- Holds three servo motors on the rear of a robot's gear case and closes its grease-filled gear room.
- Datum: the gear axis on the case's rear face; x across, y up.
- Motors: axes at (0, 60), (−52, −30) and (52, −30). Each has a 62 mm spigot 6 mm long with an O-ring, a flange 86 mm square and 10 thick, and four M6 screws on a 100 mm circle at 45°. The motors' faces lie 16 mm behind the datum.
- The case's face is 200 mm wide from y = −77 to 17, then 94 wide up to 107. M6 threads at (0, 100), (±40, 60), (±93, −30), (±52, −70); 6 mm dowels at (±60, 10). The gear room opens in this face, 88 mm wide about the datum and 66 about each motor's axis.
- Motors must come out with pinions of up to 60 mm.
- All errors together may close the 60 mm gear centres by 0.25 mm at most.
- Each motor weighs 3.9 kg and gives 8.5 N m at peak.
- 400 a year.

Loads are small; position is what counts. Three bores that set gear centres belong in one piece and one set-up, so the mount is milled from 6061-T6 tooling plate, which comes flat.

It is 16 mm thick, as the motors' faces ask. Each seat is bored 62 mm right through, so the spigot's O-ring seals in it and a 60 mm pinion still passes. The outline follows the case.

All seven fixing screws reach under the motors' flanges. Their heads are therefore sunk 7 mm, which leaves 9 mm to clamp. The motors' own twelve M6 threads go through the plate, so a 25 mm screw bites over 15 mm. Four of these threads, the two nearest the gear axis on the top motor and one on each lower motor, open into the gear room and bypass the O-rings. Their screws are therefore set with threadlocker, which seals them, and liquid gasket seals the joint with the case. Two reamed holes place the mount: one takes a round dowel, the other a diamond pin, which allows for the scatter between two pieces bored apart.

The part in OpenSCAD (millimetres):

```openscad
// Motor mount.

$fn = 96;
eps = 0.01;

LEAD_IN = 0.8;
CLEARANCE = 6.6;         // M6
COUNTERBORE = 11;
BLOCK_END = 1034;
MOTOR_X = 1050;
BLOCK_HALF = 100;
BLOCK_LOW = -77;
BLOCK_STEP = 17;
TOWER_HALF = 47;
TOWER_TOP = 107;
CORNER_R = 6;
WRIST_MODULE = 1.5;
J4_TEETH = [28, 52];
MOTOR_R = WRIST_MODULE * (J4_TEETH[0] + J4_TEETH[1]) / 2;
SMALL_SPIGOT = 62;

function polar(r, angle) = [r * cos(angle), r * sin(angle)];

function circle_of(d, count, start = 0, span = 360) =
    [for (k = [0 : count - 1]) polar(d / 2, start + span * k / count)];

MOTOR_SPOTS = circle_of(2 * MOTOR_R, 3, 90);  // one on top, then one at -x and one at +x
SMALL_MOTOR_BOLTS = circle_of(100, 4, 45);
MOUNT_BOLTS = [[0, 100], for (s = [-1, 1], p = [[40, 60], [93, -30], [52, -70]]) [s * p[0], p[1]]];
MOUNT_DOWELS = [[-60, 10], [60, 10]];
MOUNT_T = MOTOR_X - BLOCK_END;

// The block's step and tower, with every corner rounded, inner ones too.
module block_outline() {
    offset(r = -CORNER_R) offset(r = 2 * CORNER_R) offset(delta = -CORNER_R)
        union() {
            translate([-BLOCK_HALF, BLOCK_LOW])
                square([2 * BLOCK_HALF, BLOCK_STEP - BLOCK_LOW]);
            translate([-TOWER_HALF, BLOCK_LOW])
                square([2 * TOWER_HALF, TOWER_TOP - BLOCK_LOW]);
        }
}

// A through hole.
module drill(d) {
    translate([0, 0, -eps])
        cylinder(d = d, h = MOUNT_T + 2 * eps);
}

// A clearance hole, counterbored from the top.
module passing(sunk) {
    drill(CLEARANCE);
    translate([0, 0, MOUNT_T - sunk])
        cylinder(d = COUNTERBORE, h = sunk + eps);
}

// A through bore that begins with a lead-in at the top.
module bore(d) {
    drill(d, $fn = 192);
    translate([0, 0, MOUNT_T - LEAD_IN])
        cylinder(r1 = d / 2, r2 = d / 2 + LEAD_IN + eps, h = LEAD_IN + eps, $fn = 192);
}

difference() {
    linear_extrude(MOUNT_T) block_outline();

    for (spot = MOTOR_SPOTS) translate(spot) {
        bore(SMALL_SPIGOT);
        for (p = SMALL_MOTOR_BOLTS) translate(p) drill(6);  // tapped M6
    }
    for (p = MOUNT_BOLTS) translate(p) passing(sunk = 7);
    for (p = MOUNT_DOWELS) translate(p) drill(6);  // reamed
}
```
